The main electronics of a serving robot, about 1.8 kg, stand upright on this part behind a column, so that a technician can reach them through two openings in the skirt. Heights are from its lowest threads. It is screwed to three bars, 6 mm thick, with M5 threads 90 apart at 0, 291 and 506. The lower opening spans −128 to 237, the upper one 344 to 558. The computer (130 x 104), motor driver (130 x 80), contactor (46 x 44) and breaker (52 x 46) belong behind the lower one, the converter (74 x 56) and a 110 x 80 circuit board behind the upper. The units have 12 mm ears at both sides for M4 screws; the board has M3 holes on 96 x 70. Passing leads leave 174 of width below and 148 above. Two hundred a year, indoors.

With every unit screwed on from behind, a technician never needs to hold a nut. A flat 3 mm aluminium plate with pressed-in nuts does this: 14 holes of 5.4 take the M4 nuts, and four of 4.2 take the board's standoffs. The nuts stand 2 proud in front, inside the 6 mm gap that the bars leave.

The plate is stepped to suit its units. Below it is 164 wide, for the computer's 154 over its ears. Above it narrows to 116, for the 110 board, and leaves the leads their lanes. No unit's screws lie between the openings, only the middle pair of the plate's own, which are fitted before the skirt.

Laser cutting makes outline and holes in one pass, and a sheet without bends stays flat for the units' feet. It stays bare. Six M5 screws hold it, more than 1.8 kg needs, but they keep a thin tall plate from drumming.

The model, in build123d:

```python
"""Rack. Seen from behind; y is the height above the floor, and the lowest threads lie at 194."""

from build123d import *

SIDES = (1, -1)  # right (+x) and left, seen from behind
CLEAR = {3: 3.4, 4: 4.5, 5: 5.5, 6: 6.6, 8: 9}  # clearance holes, ISO 273 medium
RACK_T, RACK_Z, RACK_W, RACK_STEP_Z = 3, (186, 710), (164, 116), 450  # an upright plate behind the column: every unit's screws and plugs face the openings
RACK_BAR_Z = (194, 485, 700)
RACK_SCREW_X = 45
COMPUTER_AT, COMPUTER = (0, 253), (130, 104, 50)  # on the rack, seen from behind
DRIVER_AT = (0, 347)
DRIVER = (130, 80, 34)
CONTACTOR_AT = (42, 412)
CONTACTOR = (46, 44, 58)
BREAKER_AT = (-39, 412)
BREAKER = (52, 46, 36)
CONVERTER_AT = (0, 570)
CONVERTER = (74, 56, 30)
EAR = 12
BOARD_AT = (0, 644)
BOARD_SCREWS = (96, 70)


def grid(centre, pitch):
    return [(centre[0] + s * pitch[0] / 2, centre[1] + t * pitch[1] / 2) for s in SIDES for t in SIDES]


def ear_holes(centre, size):
    """Where a unit is screwed down, left and right of it: four holes for a large one, two for a small one."""
    if size[1] > 5 * EAR:
        return grid(centre, (size[0] + EAR, size[1] - 2 * EAR))
    return [(centre[0] + s * (size[0] + EAR) / 2, centre[1]) for s in SIDES]


UNIT_SCREWS = [at for centre, size in ((COMPUTER_AT, COMPUTER), (DRIVER_AT, DRIVER), (CONTACTOR_AT, CONTACTOR), (BREAKER_AT, BREAKER), (CONVERTER_AT, CONVERTER)) for at in ear_holes(centre, size)]
RACK_SCREWS = [(s * RACK_SCREW_X, z) for z in RACK_BAR_Z for s in SIDES]
CLINCH_SHANK, STANDOFF_D = 5.4, 4.2  # self-clinching nut M4 and standoff M3

with BuildPart() as rack:
    with BuildSketch():
        for width, top in zip(RACK_W, (RACK_STEP_Z, RACK_Z[1])):
            with Locations((0, (RACK_Z[0] + top) / 2)):
                RectangleRounded(width, top - RACK_Z[0], 6)
        for places, diameter in ((RACK_SCREWS, CLEAR[5]), (UNIT_SCREWS, CLINCH_SHANK), (grid(BOARD_AT, BOARD_SCREWS), STANDOFF_D)):
            with Locations(*places):
                Circle(diameter / 2, mode=Mode.SUBTRACT)
    extrude(amount=RACK_T)

result = rack.part
```
